When an arm tip of a camera drone comes down on stones or stubble, the underside of its motor needs a shield. Design that shield. Datum: the motor's axis, with x outward along the arm.

- It fits against a flat level on the motor mount, which offers M2.5 threads at (18.3, ±8.1) and (−27, 0).
- At x = −30 the mount steps down 2 mm below that level.
- To be shielded: four screw heads, 5.7 mm across, at (±8.8, ±8.8), 10 mm or so above the level.
- Two 6 mm air holes at (0, ±16) must stay uncovered.
- The shaft's retaining clip, 7 mm across and on the axis, must be visible from below without removing anything.
- Weight at the arm tip counts. Knocks only, no steady load.
- 160 a year, outdoors.

A flat shield on three screws needs no bends, so I laser-cut it from 1 mm 5052-H32 sheet, then tumble and anodise it. No tooling is needed.

The plate is 23 mm wide. Its edges lie 11.5 mm from the centre line, while the air holes begin at 13 mm, so they stay open. It runs from x = −29.8, which leaves 0.2 mm to the mount's step, to 21.8, just past the outer screws.

A slot 32 mm long and 11 mm wide, from x = −20 to 12, shows the clip and takes out weight. It leaves a 6 mm bar on each side, and these bars pass under the motor's screw heads.

The screw holes are 2.7 mm. Corners have 3 mm radii, so that they do not catch in stubble.

The part in build123d (millimetres):

```python
"""Guard plate."""

import math
from build123d import *

M25_CLEAR = 2.7
POST_AT = 20
POST_ANGLE = 24
GUARD_T = 1
GUARD_ROOT = -30
GUARD_SCREW = -27
GUARD_W = 23
GUARD_WINDOW = 11
CAP_PLAY = 0.2


def polar(radius, angle, side=0):
    """The point at that radius and angle, moved sideways by side."""
    a = math.radians(angle)
    return radius * math.cos(a) - side * math.sin(a), radius * math.sin(a) + side * math.cos(a)


def drilled(points, d, depth=None, plane=Plane.XY):
    """Cutters for holes at points of a plane: through, or depth deep below it."""
    start, length = (-200, 400) if depth is None else (-depth, depth)
    return [Solid.make_cylinder(d / 2, length, Plane(plane.from_local_coords((x, y, start)), z_dir=plane.z_dir)) for x, y in points]


POSTS = [polar(POST_AT, s * POST_ANGLE) for s in (-1, 1)]
GUARD_HOLES = POSTS + [(GUARD_SCREW, 0)]

with BuildPart() as guard:
    with BuildSketch():
        start, end = GUARD_ROOT + CAP_PLAY, POSTS[0][0] + 3.5
        with Locations(((start + end) / 2, 0)):
            RectangleRounded(end - start, GUARD_W, 3)
        with Locations((-4, 0)):
            SlotOverall(32, GUARD_WINDOW, mode=Mode.SUBTRACT)
    extrude(amount=GUARD_T)
    add(drilled(GUARD_HOLES, M25_CLEAR), mode=Mode.SUBTRACT)

result = guard.part
```
